- Outer side plate of a robot's welded chassis. With a parallel plate 50 mm inboard it holds two swinging wheel arms.
- Datum: middle of the wheelbase, and the floor.
- Arm pivots: 16 mm pins at (±110, 143), in line with the inboard plate.
- Rubber stops: M8 bolts at (±185, 143). Dampers' upper ends: M8 bolts at (±192, 294).
- Top: welded to the side of a tube 560 mm long that lies from 310 to 340 mm up.
- Wheel housings, 58 mm across, pass the plate at (±260, 143) and move 16 mm up and down.
- Load at each pivot: up to 1.3 kN in the plate's plane.
- Road spray and salt.
- 200 a year.

The main loads lie in the plane of the sheet, so a flat plate is enough. I cut it by laser from 4 mm S235, which welds easily, and powder coat it with the chassis. At a pivot, 1.3 kN on 16 × 4 mm is 20 MPa.

The plate is 406 mm long at the bottom and 456 mm at the top. The lower ends stop at ±203 mm, 28 mm short of the wheel housings. Higher up it widens to leave metal round the damper bolts. The top edge is at 330 mm, so 10 mm of the tube's side stands above it for the weld.

A 270 × 104 mm window with 24 mm corners takes out about 0.87 kg between the bolts. Bolt holes are 8.5 mm. The 16 mm pivot holes are reamed through both plates after welding, since the heat would pull them out of line. Cut at 16 mm, they would leave the reamer no metal to true them with, so the laser cuts them at 15 mm, which leaves 0.5 mm all round. I ask the inboard plate's designer to cut its pivot holes at 15 mm too.

The part in build123d (millimetres):

```python
"""Outer cheek."""

from build123d import *

WHEELBASE = 520
TYRE_D = 286
AXLE_Z = TYRE_D / 2
ARM_LONG = 150
DAMPER_AT = (68, 36)
DAMPER_LONG = 115
STOP_FROM_PIVOT = 75
PIN_D = 16
REAMING = 1  # left in the pivot holes, which are reamed to PIN_D after welding
CHEEK_T = 4
CHEEK_TOP = 330


def both_sides(half):
    return [*half, *((-x, y) for x, y in reversed(half))]


def rounded(width, height, radius, at=(0, 0)):
    with BuildSketch(mode=Mode.PRIVATE) as sketch:
        with Locations(at):
            RectangleRounded(width, height, radius)
    return sketch.sketch


def outlined(points, radius=0, grow=0):
    """A polygon, moved out by grow, with its corners rounded."""
    with BuildSketch(mode=Mode.PRIVATE) as sketch:
        turn = sum(a[0] * b[1] - a[1] * b[0] for a, b in zip(points, (*points[1:], points[0])))
        Polygon(*(points if turn > 0 else points[::-1]), align=None)
        if grow:
            offset(amount=grow, kind=Kind.INTERSECTION)
        if radius:
            fillet(sketch.vertices(), radius)
    return sketch.sketch


def holes(d, places):
    """Round holes in the open sketch."""
    with Locations(*places):
        Circle(d / 2, mode=Mode.SUBTRACT)


PIVOT_Y = WHEELBASE / 2 - ARM_LONG
STOP_Y, DAMPER_Y, DAMPER_Z = PIVOT_Y + STOP_FROM_PIVOT, WHEELBASE / 2 - DAMPER_AT[0], AXLE_Z + DAMPER_AT[1]
CHEEK_BOLTS = [(s * y, z) for y, z in ((STOP_Y, AXLE_Z), (DAMPER_Y, DAMPER_Z + DAMPER_LONG)) for s in (-1, 1)]
CHEEK_PIVOTS = [(s * PIVOT_Y, AXLE_Z) for s in (-1, 1)]
outline = ((STOP_Y + 18, AXLE_Z - 22), (STOP_Y + 18, 225), (DAMPER_Y + 36, CHEEK_TOP))
slots = ()

with BuildPart() as part:
    with BuildSketch():
        add(outlined(both_sides(outline), 4))
        add([rounded(270, 104, 24, (0, 232)), *slots], mode=Mode.SUBTRACT)
        holes(8.5, CHEEK_BOLTS)
        holes(PIN_D - REAMING, CHEEK_PIVOTS)
    extrude(amount=CHEEK_T)

result = part.part
```
